Two slewing joints need something solid to end their travel. The block hangs from the underside of a 12 mm steel deck and backs a bought polyurethane buffer, which a swinging finger runs into.

Measure down from the deck. The buffer's axis is at 21 mm and lies level. Buffers have a steel face, 40 or 30 mm across, and one M8 stud 12 mm long. A brake disc turns at 45 mm. Room is 42 mm across the buffer's axis and 16 mm along it.

The harder joint brings 85 J into a 30 mm buffer, which gives way by 30%. One design for both joints, please: 600 a year.

Stopping 85 J in 9 mm, with the force rising evenly, peaks at 2 x 85 / 0.009 = 18.9 kN. It acts 21 mm below the deck, so the weld line sees 397 N m.

A plate 40 mm wide and 15 mm thick has a section modulus of 1,500 mm3 there, which makes 265 MPa. S355 stays elastic; S235 would yield, and the room allows hardly any more thickness.

The block is a plain laser-cut rectangle, 40 x 41 mm, welded along its top edge. It backs the larger buffer's full face and ends 4 mm above the disc. One M8 thread goes right through at the buffer's axis, so the 12 mm stud can never bottom.

The part in CadQuery (millimetres):

```python
"""Stop block."""

import cadquery as cq

HUB_Z = 45
STOP_T = 15
BLOCK_L = 40
STOP_Z = 24
STOP_SCREW = 8

# A stop's outline, in radius from its buffer and in height above the brake disc; the deck's underside is at HUB_Z.
low = STOP_Z - BLOCK_L / 2
high = HUB_Z

result = (
    cq.Workplane("XY")
    .center(0, (low + high) / 2)
    .rect(BLOCK_L, high - low)
    .extrude(STOP_T)
    .cut(cq.Workplane("XY").center(0, STOP_Z).circle(STOP_SCREW / 2).extrude(STOP_T))
)
```
